Eight fine tubes fill one column of microplate wells at a time. Design the tube. At 200 washers a year that makes 1,600.

- It is glued upright into a plastic manifold. Above the manifold's underside there are 4.2 mm of depth before the supply bore, which is 4.2 mm across.
- A suction tube 1.2 mm across stands 2 mm away, centre to centre. Its tip is 20 mm below the manifold and rests on the well's floor. The filling tube must end at least 2 mm higher.
- Wells are 6.8 mm across; the pair stands in the middle.
- The pump gives 5 ml/s of water to all eight, at no more than 1 bar. All wells should fill alike.
- Saline and mild detergents.

Even filling needs each tube to resist the flow far more than the bore that feeds it. At 0.625 ml/s a 0.5 mm bore, 21 mm long, drops 128µLQ/(πd⁴) = 8.6 kPa by friction alone. The flow pressure in the 4.2 mm supply bore is about 0.07 kPa, so position along the row hardly matters. Speeding the water up to 3.2 m/s takes about another 10 kPa (ρv²), so the whole drop is about a fifth of the 1 bar available.

Drawn capillary tube in stainless 304 comes in this size, 0.8 mm outside with a 0.15 mm wall, and stands up to saline as long as it is rinsed with water after use. Saline left to dry in it can pit the steel and block the bore. It only needs cutting to length, grinding square in bundles, deburring and passivating. Grinding leaves a fine burr at the bore's edge, which would turn the jet aside, so the ground ends are blasted with fine grit and the bores flushed.

Of the 21 mm, 4 mm sits in the manifold and stops just short of the supply bore. The other 17 mm stands out, so the tip is 3 mm above the suction tip and never meets the floor. The gap between the two tubes is 1 mm.

The part in FreeCAD (millimetres):

```python
"""Dispense needle."""

import FreeCAD as App
import Part
from FreeCAD import Vector

UP = Vector(0, 0, 1)
DISPENSE_NEEDLE = (0.8, 0.15, 21, 17)


def needle(d, wall, length, out):
    at = Vector(0, 0, -out)
    tube = Part.makeCylinder(d / 2, length, at, UP)
    bore = Part.makeCylinder(d / 2 - wall, length, at, UP)
    return tube.cut(bore)


result = needle(*DISPENSE_NEEDLE)
Part.show(result)
```
